This part holds a drive wheel's axle on a lab robot and covers the coupling behind it. Measure from the motor bracket's outer face, z outward. The bracket is 80 mm across with a 46 mm register standing 2 mm proud, and four M5 screws on a 66 mm circle pass into nuts behind it. A 26 mm coupling turns on the axis up to z = 26.6. Two 6001 bearings (12 x 28 x 8) sit at z = 28 to 36 and 41 to 49, and the axle and wheel hub clamp their inner rings over a 5 mm spacer. From z = 30 the wheel's hub turns round the part in a 39 mm bore, and its face meets the outer bearing at z = 49. The tyre presses with 180 N at z = 33; a shove adds 100 N sideways at the tyre's foot, 100 mm below the axis. Dry indoor floors. 40 a year.

Both bearings must share one axis with the register, so I turn the part from 6061 bar and cut flange face, register, bearing bore and grooves in one chucking. The 28 mm bore runs straight to the open end. Two circlips in 29.4 mm grooves between the bearings hold the outer rings apart, so no inner shoulder is needed.

Behind the bearings the bore opens to 30 mm, which leaves 2 mm round the coupling. Outside, a 36 mm neck clears the wheel's hub by 1.5 mm. The neck widens to 52 mm at the 5 mm flange, and the screw heads still fit beside it.

The weakest section is where the neck begins, 36 over 30 mm at z = 14. It sees 180 x 19 + 100 x 100 = 13,400 N mm, or 5.7 MPa. Clearances set the wall here, and strength is ample.

The part in CadQuery (millimetres):

```python
"""Bearing housing. Covers the coupling; its two 6001 bearings share one bore, with two circlips between them"""

import cadquery as cq

BULKHEAD_X = 143
CLEAR = {3: 3.4, 4: 4.5, 5: 5.5, 6: 6.6, 8: 9}  # clearance holes
SHAFT_L = 22
FLAT_L = 16
MOUNT_D, MOUNT_PCD, MOUNT_T = 80, 66, 5  # bracket and housing flange
REGISTER_D = 46
REGISTER_H = 2
HOUSING_X = BULKHEAD_X + MOUNT_T
DRIVER_X = BULKHEAD_X + SHAFT_L - FLAT_L  # the Oldham coupling's driver stops where the shaft's flat ends
COUPLING_L = 25.6
SHOULDER_L = 1.4
BEARING_OD = 28
BEARING_W = 8
SPACER_L = 5
BEARING_X = [DRIVER_X + COUPLING_L + SHOULDER_L + k * (BEARING_W + SPACER_L) for k in (0, 1)]
CLIP_GROOVE_D = 29.4
CLIP_GROOVE_W = 1.3
CLIP_GROOVE_X = (BEARING_X[0] + BEARING_W, BEARING_X[1] - CLIP_GROOVE_W)
HUB_X = BEARING_X[1] + BEARING_W
HOUSING_L, RECESS_L, RECESS_D, ROOT_D, NECK_D, NECK_AT = HUB_X - HOUSING_X, BEARING_X[0] - HOUSING_X, 30, 52, 36, 14


def turned(points):
    """Round piece from its half section of (radius, z) points."""
    return cq.Workplane("XZ").polyline(points).close().revolve(360, (0, 0, 0), (0, 1, 0))


def housing_profile():
    outside = [(MOUNT_D / 2, 0), (MOUNT_D / 2, MOUNT_T - 0.4), (MOUNT_D / 2 - 0.4, MOUNT_T), (ROOT_D / 2, MOUNT_T), (NECK_D / 2, NECK_AT), (NECK_D / 2, HOUSING_L - 1), (NECK_D / 2 - 1, HOUSING_L)]
    inside = [(REGISTER_D / 2 + 0.5, 0), (REGISTER_D / 2, 0.5), (REGISTER_D / 2, REGISTER_H + 1), (RECESS_D / 2, REGISTER_H + 1), (RECESS_D / 2, RECESS_L - 1.5), (BEARING_OD / 2, RECESS_L),
              (BEARING_OD / 2, HOUSING_L - 0.5), (BEARING_OD / 2 + 0.5, HOUSING_L)]
    return outside, inside


outside, inside = housing_profile()
housing = turned(outside + inside[::-1])
for x in CLIP_GROOVE_X:
    housing = housing.cut(cq.Workplane("XY", origin=(0, 0, x - HOUSING_X)).circle(CLIP_GROOVE_D / 2).extrude(CLIP_GROOVE_W))
housing = housing.cut(cq.Workplane("XY").polarArray(MOUNT_PCD / 2, 45, 360, 4).circle(CLEAR[5] / 2).extrude(MOUNT_T))

result = housing
```
